This part connects a 2.5 mm² core with a ring lug to a circuit board and must let a workshop undo it. It carries 16 A at 230 V.

The board is 1.6 mm thick with a plated hole of 6.8 mm; its top face is the datum. The lug must sit 7 mm above it. On the lug, which is 0.8 mm thick, come a 0.5 mm spring washer, 9 mm across, and an M4 x 6 screw tightened to 1.2 N·m. The part is soldered into the hole, and there is 7 mm free below the board.

One product holds six, so we need 180,000 a year.

A stepped bush does the job: a 9 mm body, 7 mm tall, on a 6.5 mm spigot. The body's top is as wide as the spring washer, and its shoulder rests on the board, so tightening doesn't press on the solder.

The spigot leaves 0.15 mm of solder gap all round and stands 0.8 mm out below the board for a fillet. The screw's torque loads that joint in shear: 1,200 / 3.25 / (π x 6.5 x 1.6) = 11 MPa.

The bore runs right through and is tapped M4. Of the 6 mm screw, 4.7 mm engages, more than one diameter.

At 180,000 a year, heading from brass wire wastes far less metal than turning, and this single step has no undercut. Tin plating makes it solder well.

The model, in build123d:

```python
"""Terminal."""

from build123d import *

CUT = Mode.SUBTRACT
TERMINAL_D = 9
TERMINAL_H = 7
TERMINAL_TAP = 4
SPIGOT_D = 6.5
SPIGOT_L = 2.4


def pegs(points, z0, z1, d0, d1=None, mode=Mode.ADD):
    """Round bosses or holes along z, d0 across at z0 and d1 at z1."""
    with Locations(*[(x, y, (z0 + z1) / 2) for x, y in points]):
        if d1:
            Cone(d0 / 2, d1 / 2, z1 - z0, mode=mode)
        else:
            Cylinder(d0 / 2, z1 - z0, mode=mode)


with BuildPart() as terminal:
    pegs([(0, 0)], 0, TERMINAL_H, TERMINAL_D)
    pegs([(0, 0)], -SPIGOT_L, 0, SPIGOT_D)
    pegs([(0, 0)], -SPIGOT_L, TERMINAL_H, TERMINAL_TAP, mode=CUT)

result = terminal.part
```
